Inside a pallet robot, this piece covers the lift's gears, holds the lift's motor above them and carries the power and control gear. The datum is the motor pinion's axis. Two idlers mesh with that pinion at x ±225 mm; their pillars end in 19.8 mm spigots, 5 mm high. The gearbox has a 70 mm pilot, 3 mm high, and four M8 threads on a 104 mm circle. Frame shelves, level with the pillars' shoulders, begin at x ±280 and have M6 threads at x ±293, y ±70 and ±222. Walls stand at y ±250, and lifting jacks begin at x ±308. On top go three servo drives (100 × 140 mm feet, M4), contactors, fuses, a precharge unit, a distribution block, a 570 mm DIN rail, a 160 × 100 mm circuit board, a cable duct and a cable bridge. A sensor lead rises at y 100. The gearbox reacts up to 60 N m. Thirty are needed a year.

The gears mesh properly only if the gearbox sits true between the two idlers. So one plate holds all three: a 70 mm hole for the gearbox's pilot and two 20 mm holes for the pillars, routed after the outline is laser-cut. Eight M6 screws to the shelves take the torque.

I use 6 mm aluminium 5052. It spreads the drives' heat better than steel, and at 610 × 490 mm it weighs 4.7 kg where steel would weigh 14. Six millimetres also gives the M4 threads one and a half diameters, so the gear is screwed straight in without nuts that could drop into the gears.

The outline leaves 5 mm to the walls and 3 mm to the jacks, and it laps each shelf by 25 mm. The sensor's lead comes up through a 20 mm grommet hole.

CAD program (CadQuery, mm):

```python
"""Control plate. Guards the gears, carries the lift's motor and spreads the drives' heat."""

import math
import cadquery as cq

CLEAR = {3: 3.4, 4: 4.5, 5: 5.5, 6: 6.6, 8: 9, 10: 11}  # ISO 273 clearance holes
GROMMET_HOLE = 20
HUB_D = 70
HUB_PCD = 104
MODULE = 3
PINION_TEETH = 20
IDLER_TEETH = 130
MESH = MODULE * (PINION_TEETH + IDLER_TEETH) / 2
POST_PILOT = 20
PLATE_T, PLATE_X, PLATE_Y, PLATE_SCREW_X, PLATE_SCREWS_Y = 6, 305, 245, 293, (-222, -70, 70, 222)
READER_LEAD_Y = 100  # it rises between the two idlers
DUCT_Y = 231
DUCT_SCREWS = (-220, 0, 220)
BRIDGE_W = 100
BRIDGE_FOOT = 84
DRIVE_AT = [(-5, -160), (-120, -160), (-235, -160)]
DRIVE_HOLES = (80, 128)
CONTACTOR_AT = [(175, -196), (100, -196)]
CONTACTOR_HOLES = 70
FUSE_AT = (255, -105)
FUSE_HOLES = 92
CONTROL_FUSE_AT = (180, -60)
CHOPPER_FUSE_AT = (104, -60)
BLADE_FUSE_HOLES = 60
PRECHARGE_AT = (244, -202)
PRECHARGE_HOLES = 66
BUS_AT = (140, -110)
BUS_HOLES = 132
RAIL_Y = 165
DIN_SCREWS = (-240, -60, 120, 240)
BOARD_AT = (180, 20)
BOARD_HOLES = (148, 88)
SIDES = (1, -1)  # left and right, or front and rear


def ring(pcd, count, first=45):
    return [(pcd / 2 * math.cos(a), pcd / 2 * math.sin(a)) for a in (math.radians(first + 360 * k / count) for k in range(count))]


def grid(dx, dy):
    return [(sx * dx / 2, sy * dy / 2) for sx in SIDES for sy in SIDES]


def both_ends(points):
    return [(s * x, s * y) for s in SIDES for x, y in points]


def shifted(at, points):
    return [(at[0] + x, at[1] + y) for x, y in points]


PLATE_SCREWS = [(s * PLATE_SCREW_X, y) for s in SIDES for y in PLATE_SCREWS_Y]
SWITCHGEAR_SCREWS = ([p for at in DRIVE_AT for p in shifted(at, grid(*DRIVE_HOLES))]
                     + [(x, y + s * apart / 2) for (x, y), apart in [(at, CONTACTOR_HOLES) for at in CONTACTOR_AT] + [(FUSE_AT, FUSE_HOLES)] for s in SIDES]
                     + [(x + s * apart / 2, y) for (x, y), apart in ((PRECHARGE_AT, PRECHARGE_HOLES), (BUS_AT, BUS_HOLES), (CONTROL_FUSE_AT, BLADE_FUSE_HOLES),
                                                                       (CHOPPER_FUSE_AT, BLADE_FUSE_HOLES)) for s in SIDES])
BRIDGE_SCREWS = grid(BRIDGE_W - 30, 2 * BRIDGE_FOOT - 18)
STANDOFFS = shifted(BOARD_AT, grid(*BOARD_HOLES))

plate = (
    cq.Workplane("XY")
    .rect(2 * PLATE_X, 2 * PLATE_Y)
    .extrude(PLATE_T)
    .edges("|Z")
    .fillet(8)
    .faces(">Z")
    .workplane(origin=(0, 0, PLATE_T))
    .pushPoints([(0, READER_LEAD_Y)]).hole(GROMMET_HOLE)
    .pushPoints([(0, 0)]).hole(HUB_D)
    .pushPoints(both_ends([(MESH, 0)])).hole(POST_PILOT)
    .pushPoints(ring(HUB_PCD, 4)).hole(CLEAR[8])
    .pushPoints(PLATE_SCREWS).hole(CLEAR[6])
    .pushPoints([(x, RAIL_Y) for x in DIN_SCREWS]).hole(5)
    .pushPoints(SWITCHGEAR_SCREWS + BRIDGE_SCREWS + [(x, DUCT_Y) for x in DUCT_SCREWS]).hole(4)
    .pushPoints(STANDOFFS).hole(3)
)

result = plate
```
